Inside a robot joint a hollow shaft carries the motor's magnets and drives a strain wave gear at up to 3,000 rpm. Positions run rearward, in mm, from the front bearing's rear face.

- Bearings 25 x 37 x 7 mm: from -7 to 0 and from 35 to 42.
- A lip seal for 25 mm runs from -13 to -9.
- Magnet ring: bore 27.06 mm, from 7 to 27, bonded.
- Gear hub from -31 to -22 and brake hub from 46 to 60: bore 24 mm, with a flat about 11.4 mm from the axis. Encoder hub from 60.5 to 65: round bore of 24 mm and a set screw.
- Another seal begins at -31; the shaft must end before it.
- A cable tube, 17 mm outside, passes through and turns at another speed without touching.
- Torque: 2.5 N m peak from the motor, 2 N m from the brake.
- Grease in front, dry behind.
- Three per robot, 300 a year.

Torque hardly matters here: 2.5 N m in a tube of 24 x 19.5 mm makes about 1.6 MPa. The sizes come from what goes through the shaft and what sits on it.

The 19.5 mm bore leaves 1.25 mm all round the cable tube. Outside, the diameters rise from 24 mm at the ends to 25 mm at the bearings and 27 mm under the magnets, so every piece slides on from its own end. A 31 mm collar in front of the magnets sets their place, and the 27 mm part's ends are the bearings' shoulders, 35 mm apart.

Flats at both ends, 11.4 mm from the axis, drive the gear and brake hubs and seat the encoder's set screw. The wall there is still 1.65 mm.

I turn it from 42CrMo4, mill the flats and grind the 25 mm seats. The front seat is 22 mm long, so the seal's lip runs on ground steel as well. At 3,000 rpm the lip rubs at 3.9 m/s, which asks for at least 45 HRC, and quenched and tempered 42CrMo4 has only about 30. So the front seat must be induction-hardened to 50 HRC before it is ground, or the lip wears a groove and lets grease through to the brake. The shaft stops 0.5 mm short of the second seal.

The part in build123d (millimetres):

```python
"""Large rotor shaft. z runs forward here, and the front bearing's rear face, from which the brief counts rearward, lies at z = -42."""

from dataclasses import dataclass
from build123d import *

GAP = 1


@dataclass(frozen=True)
class Size:
    """One size of joint. z = 0 is the seam; the output points to +z and the drive lies behind it."""
    name: str
    barrel: float
    band: float  # width of the band, and depth of the socket
    flange: float
    seal: tuple  # outside, width
    reducer: tuple  # outside, bolt circle, front, back
    output: tuple  # the reducer's output ring: outside, bore, bolt circle
    bolt: int
    casing: float
    stator: tuple  # outside, bore, stack
    bearing: tuple  # bore, outside, width, inner ring
    shaft_bore: float
    shaft_seal: tuple  # outside, width
    tube: tuple  # outside, bore
    tube_seal: float  # outside
    tube_bearing: tuple  # outside, inner ring
    brake: tuple  # outside, length, bolt circle
    post: tuple  # circle, length
    board: float
    ring: tuple  # of either encoder: outside, bore, circle of its read head
    bus_r: float  # where the bus plugs in, on the board's back
    plug_r: float  # where motor and brake plug in, on its motor side
    phase: float  # the motor's wires
    pin: tuple  # the socket's spring dowels: diameter, length

    flange_back = property(lambda s: -GAP - s.seal[1])
    rim_bore = property(lambda s: s.output[0] + 2)  # in the reducer's rigid rim, which centres it
    seat = property(lambda s: s.reducer[3] - s.bolt - 1)  # the link's ring, on which the casing lies
    ring_back = property(lambda s: s.seat - 3 * s.bolt - 2)
    wall_back = property(lambda s: s.reducer[3] - 3 - s.bearing[2])
    stack = property(lambda s: s.wall_back - 7)
    shield = property(lambda s: s.stack - s.stator[2] - 7)
    shield_back = property(lambda s: s.shield - s.bearing[2] - 4)
    shield_pcd = property(lambda s: (s.casing - 1 + s.stator[0]) / 2)
    brake_back = property(lambda s: s.shield_back - s.brake[1])
    board_z = property(lambda s: s.shield_back - s.post[1])
    shaft_front = property(lambda s: s.cam[0] - TUBE_SEAL_W - 0.5)
    shaft_end = property(lambda s: s.brake_back - 5)
    board_back = property(lambda s: s.board_z - BOARD_T)
    hub_back = property(lambda s: s.board_z + RING_GAP + RING_T)  # of the motor encoder's hub
    tube_end = property(lambda s: s.board_back - RING_GAP - RING_HUB + 1)
    wire_z = property(lambda s: s.board_back - WIRE_H)
    bearing_seat = property(lambda s: s.bearing[1] / 2 + 0.011)
    nose = property(lambda s: s.bearing[0] - 1)  # both ends of the rotor shaft
    flat = property(lambda s: s.nose / 2 - 0.6)
    cam = property(lambda s: (s.flange_back - 3, s.flange_back - 3 - s.band))  # the wave generator's faces
    socket = property(lambda s: s.barrel - 2 * BAND_T)
    floor = property(lambda s: s.band / 2 + 1)  # of the output flange
    tube_nose = property(lambda s: s.tube[0] - 1)  # its thread, DIN 13-3, passes the seal's lip with 0.3 to spare all round
    tube_tip = property(lambda s: s.floor + TUBE_NUT_H + TUBE_TRAVEL + TUBE_PITCH)
    tube_thread = property(lambda s: (s.floor - 4, s.floor))  # through the output flange, after a plain pilot
    tube_run_out = property(lambda s: s.tube_thread[0] - TUBE_TRAVEL)


BAND_T = 2.5
BOARD_T = 1.6
LARGE = Size("Large", barrel=120, band=12, flange=100, seal=(112, 4), reducer=(110, 102, -10, -32), output=(86, 64, 77), bolt=4, casing=92, stator=(80, 48, 20),
             bearing=(25, 37, 7, 28.8), shaft_bore=19.5, shaft_seal=(32, 4), tube=(17, 14), tube_seal=25, tube_bearing=(23, 18.8), brake=(70, 15, 62), post=(79, 28),
             board=88, ring=(34.5, 20, 27), bus_r=23, plug_r=39.5, phase=2, pin=(5, 14))
WIRE_H = 9.8
RING_T, RING_GAP, RING_HUB = 1.6, 1.4, 3.5
TUBE_SEAL_W = 3
TUBE_PITCH = 0.5
TUBE_TRAVEL, TUBE_NUT_H = 1, 3
BEARING_PRESS = 0.012
GLUE = 0.06
UP, DOWN = (Align.CENTER, Align.CENTER, Align.MIN), (Align.CENTER, Align.CENTER, Align.MAX)
CUT = Mode.SUBTRACT


def half_section(points):
    """A turned outline through (r, z); a third number rounds that corner, or chamfers it if negative."""
    with BuildSketch(Plane.XZ) as section:
        Polygon(*[p[:2] for p in points], align=None)
        for r, z, size in (p for p in points if len(p) > 2):
            corner = section.vertices().sort_by_distance((r, z, 0))[0]
            fillet(corner, size) if size > 0 else chamfer(corner, -size)
    return section.sketch


def rotor_shaft_section(s):
    hole, nose, seat, rotor, end = s.shaft_bore / 2, (s.nose - GLUE) / 2, (s.bearing[0] + BEARING_PRESS) / 2, s.bearing[0] / 2 + 1, s.shaft_end
    rear = s.shield - 1
    return [(hole, s.shaft_front), (nose, s.shaft_front, -0.4), (nose, s.cam[1]), (seat, s.cam[1], -0.2), (seat, s.wall_back), (rotor, s.wall_back), (rotor, s.stack + 3), (rotor + 2, s.stack + 3),
            (rotor + 2, s.stack), (rotor, s.stack), (rotor, rear), (seat, rear), (seat, s.shield_back - 1, -0.2), (nose, s.shield_back - 1), (nose, end, -0.4), (hole, end)]


s = LARGE

with BuildPart() as part:
    revolve(half_section(rotor_shaft_section(s)), Axis.Z)
    with Locations((s.flat + 5, 0, s.cam[1])):  # flats drive the wave generator, the brake and the encoder
        Box(10, 20, 30, align=UP, mode=CUT)
    with Locations((s.flat + 5, 0, s.shield_back - 1)):
        Box(10, 20, 30, align=DOWN, mode=CUT)

result = part.part
```
